In a welding plug, a set screw clamps fine copper strands in a brass bore. Turned directly onto them it would cut and scatter them, so a part is needed between the two.

- Bore: 7 mm in diameter, 19 mm deep, open at the rear.
- Screw: M6 with a flat tip. It enters from the side, 9.5 mm from the bore's mouth, and stops 2.8 mm inside the bore's wall.
- Strands: 13.3 mm² of copper, pushed in by hand before the screw is tightened.
- The part must yield under the screw, pack the strands tightly and pass 100 A to the brass.
- It is used once and stays in place. 50,000 a year.

It has to conduct and to crush without cracking, so soft copper is the natural choice. I crop 0.46 mm strip and wrap it round a mandrel into a sleeve 6.6 mm across and 18 mm long. That slides into the bore with 0.4 mm to spare and covers the strands for nearly its whole depth.

Before tightening, the inside is about 5.7 mm across, or 25 mm², so 13.3 mm² of loose strands goes in easily. The screw then presses a dent 2.4 mm deep, with a floor 5 mm long. Under the dent about 15.4 mm² remains, so the copper fills some 86% of it and the strands are held firmly.

The seam stays open by 0.4 mm and needs no joining. It is fitted opposite the screw, so that the screw's tip meets unbroken sheet.

CAD program (CadQuery, mm):

```python
"""Ferrule, as crushed in the bore. The origin is on its axis, level with the screw, which comes from +Y; the bore's mouth is at z = -9.5."""

from math import radians, tan
import cadquery as cq

SET_SCREW_L = 8
SCREW_SUNK = 0.4
HEX_AF = 14.287
BORE_D = 7
BORE_Y = -2
FOIL, FERRULE_D, FERRULE_L, SEAM, DENT_L = 0.46, 6.6, 18, 0.4, 5
FERRULE_Y = BORE_Y - (BORE_D - FERRULE_D) / 2
DENT_Y = HEX_AF / 2 - SCREW_SUNK - SET_SCREW_L - FERRULE_Y  # the screw's outer end is sunk 0.4 under a flat of the hexagonal brass bar, whose axis is 2 from the bore's


def crushed(inset):
    """The ferrule's outside as the set screw dents it, or with inset = FOIL the strands in it."""
    floor, half = DENT_Y - inset, DENT_L / 2 + inset * tan(radians(22.5))
    dent = (
        cq.Workplane("YZ")
        .polyline([(floor, half), (floor, -half), (floor + BORE_D, -half - BORE_D), (floor + BORE_D, half + BORE_D)])
        .close()
        .extrude(BORE_D, both=True)
    )
    return cq.Workplane("XY").circle(FERRULE_D / 2 - inset).extrude(FERRULE_L / 2, both=True).cut(dent)


outside, strands = crushed(0), crushed(FOIL)
seam = cq.Workplane("XY").box(SEAM, 4 * FOIL, FERRULE_L).translate((0, -FERRULE_D / 2, 0))

result = outside.cut(strands).cut(seam)
```
